This hub joins the tyre of a floor scrubber's drive wheel to a knurled steel sleeve, 32 mm outside and 40 mm long, which is keyed to the axle and starts flush with the wheel's inner face. Measured from that face, the rubber tyre is 50 mm wide, with 180 mm outside and 138 mm inside diameter; a 30 mm washer and a bolt head stand on the sleeve's end up to 51.5 mm; and a soft cap, whose plug is 49.2 mm across, 5 mm deep and grips over 2.8 mm, covers them with its rim seated at 46 mm. One wheel may briefly carry 1.7 kN and 28 N m on wet floors with detergent, and 3,000 hubs are needed a year.

The hub has to pass 28 N m from sleeve to tyre and stay sound in water. I mould it in PA6-GF30 round the sleeve, which at 3,000 a year repays a mould and saves a press fit. On the knurl the torque makes only 28,000 / 16 / (2π × 16 × 39) = 0.45 MPa of shear.

Thick plastic would sink and warp, so the face is a skin about 3.5 mm thick. Five pockets, 9.5 mm deep, fold it into broad spokes, and a 2.4 mm rib behind each spoke ties boss to rim. The rim is largest, 138 mm, at 32 mm from the inner face, where the mould parts; it falls away by 1° to both sides.

The centre is recessed for washer and bolt head. Its 48 mm mouth squeezes the cap's plug by 1.2 mm on the diameter, so the cap needs no screw.

The part in build123d (millimetres):

```python
"""Wheel hub. Rim, face and boss, moulded round the sleeve. Five pockets in the face leave broad spokes, with a rib behind each."""

import math
from build123d import *

def sin(degrees):
    return math.sin(math.radians(degrees))


def tan(degrees):
    return math.tan(math.radians(degrees))


GRIP_BAND = 2.8  # the undrafted length of a moulded press seat
WHEEL_W = 50
RIM_R = 69
WEB_Z = 32
WEB = 3.5
SPOKES = 5
SPOKE_Z = 45
HUB_L = 40
CAP_SEAT_R = 24
CAP_Z = 46
DISH_R, DISH_W = 47, (7, 17)  # the pockets between the spokes: where they start, and their half widths
HUB_SLEEVE_D = 32  # a knurled steel sleeve takes the key and the end bolt's clamp


def outline(*corners):
    """A flat face through corners (u, v) or (u, v, radius)."""
    if sum(a[0] * b[1] - a[1] * b[0] for a, b in zip(corners, (*corners[1:], corners[0]))) < 0:
        corners = corners[::-1]
    points, edges, ends = [Vector(*c[:2]) for c in corners], [], []
    for k, (corner, p) in enumerate(zip(corners, points)):
        a, b = (points[k - 1] - p).normalized(), (points[(k + 1) % len(points)] - p).normalized()
        r, half = corner[2] if len(corner) > 2 else 0, a.get_angle(b) / 2
        ends.append((p + a * (r / tan(half)), p + b * (r / tan(half)), p + (a + b).normalized() * (r / sin(half) - r) if r else None))
    for k, (start, end, middle) in enumerate(ends):
        if (start - ends[k - 1][1]).length > 1e-6:
            edges.append(Edge.make_line(ends[k - 1][1], start))
        if middle is not None:
            edges.append(Edge.make_three_point_arc(start, middle, end))
    return Face(Wire(edges))


def both_sides(*half):
    """Corners (u, v, ...) followed by their mirror images about v = 0."""
    return [*half, *[(c[0], -c[1], *c[2:]) for c in half[::-1]]]


def inset(face, by, kind=Kind.ARC):
    return Face(face.outer_wire().offset_2d(-by, kind=kind)) if by else face


def turned(*corners):
    """Corners (r, z) revolved about z."""
    return Solid.revolve(Plane.XZ * outline(*corners), 360, Axis.Z)


floor, back, lean, inner, boss = WEB_Z + WEB, SPOKE_Z - WEB, tan(1), RIM_R - 3.7, HUB_SLEEVE_D / 2
recess = [(CAP_SEAT_R + 0.4, CAP_Z), (CAP_SEAT_R, CAP_Z - 0.4), (CAP_SEAT_R, CAP_Z - GRIP_BAND), (CAP_SEAT_R - 0.2, floor), (boss + 3.3, floor), (boss + 3.1, HUB_L - 1), (boss, HUB_L - 1)]

def pocket(by, low, high):
    plans = [Pos(0, 0, z) * inset(outline(*both_sides((DISH_R, DISH_W[0], 6), (RIM_R + 5, DISH_W[1]))), -by - (z - floor) * 0.3 - 1, Kind.INTERSECTION).outer_wire() for z in (low, high)]
    return Solid.make_loft(plans, ruled=True)

cup = (pocket(3.3, WEB_Z, back + 1) & turned((0, 0), (RIM_R - 2, 0), (RIM_R - 2, WHEEL_W), (0, WHEEL_W))).solid()
dish = (pocket(0, floor, SPOKE_Z + 1) & turned((0, floor), (inner - 0.5, floor), (inner - 0.1, SPOKE_Z + 1), (0, SPOKE_Z + 1))).solid()
with BuildPart() as hub:
    add(turned((boss, 0), (boss + 3, 0), (boss + 3.5, WEB_Z), (CAP_SEAT_R + 3.1, WEB_Z), (CAP_SEAT_R + 3.3, back), (inner - 0.1, back), (inner + 0.5, 0), (RIM_R - WEB_Z * lean, 0), (RIM_R, WEB_Z),
               (RIM_R - (WHEEL_W - WEB_Z) * lean, WHEEL_W), (inner + 0.3, WHEEL_W), (inner + 0.1, SPOKE_Z), (CAP_SEAT_R + 3.2, SPOKE_Z), (CAP_SEAT_R + 3, CAP_Z), *recess))
    for k in range(SPOKES):
        turn = Rot(0, 0, 360 / SPOKES * k + 90)
        add(turn * cup)
        add(turn * dish, mode=Mode.SUBTRACT)
        extrude(turn * Rot(0, 0, 180 / SPOKES) * Pos(0, 0, back) * outline(*both_sides((boss + 1, 1.2), (RIM_R - 2, 1.2))), amount=6 - back, taper=0.6)
    add(turned(*recess, (boss, CAP_Z)), mode=Mode.SUBTRACT)

result = hub.part
```
